A sweeper's broom chamber hangs between two frame rails of mild steel box tube, 60 mm high, 40 mm wide and 3 mm in the wall, and M6 bolts pass straight through the 40 mm width at mid-height. Design the piece that keeps the rail from being crushed at each bolt: measured from the rail's inner face, it must carry the clamping force to the outer face, 40 mm away. A tightened bolt pulls with up to 9 kN, and may sit 0.8 mm off the hole's axis because the welded frame scatters. An 18 mm washer bears on the outer face and a 24 mm shim on the inner one; the rail may be drilled up to 15 mm. The frame is welded and then painted, and works outdoors. We need 1,200 a year.

The bolt's 9 kN has to pass from face to face without bending the rail's 3 mm walls. A plain tube round the bolt does that, so I saw it from stock and machine nothing else.

The length is 40 mm, flush with both faces, so that washer and shim bear on sleeve and rail together.

I choose 12 mm tube with a 2 mm wall. Its 8 mm bore leaves 1 mm all round an M6 bolt, which covers the 0.8 mm scatter. The section is π/4 × (12² − 8²) = 63 mm², so the clamp gives 9,000 / 63 = 143 MPa, below the 235 MPa yield of S235. The 12 mm outside also lies well under the 18 mm washer, and needs a hole smaller than the rail allows.

Mild steel matches the rail. The sleeve can be welded in before painting, and cannot get lost when the chamber is taken down. The weld goes round its outer end only and must be ground flush, or the washer would sit on the bead.

The model, in CadQuery:

```python
"""Rail sleeve. Keeps the rail from being crushed by a bolt of the chamber."""

import cadquery as cq

HEAVY = (60, 40)
SPACER_TUBE = (12, 2)

long = HEAVY[1]

d, wall = SPACER_TUBE
result = cq.Workplane("XY").circle(d / 2).circle(d / 2 - wall).extrude(long)
```
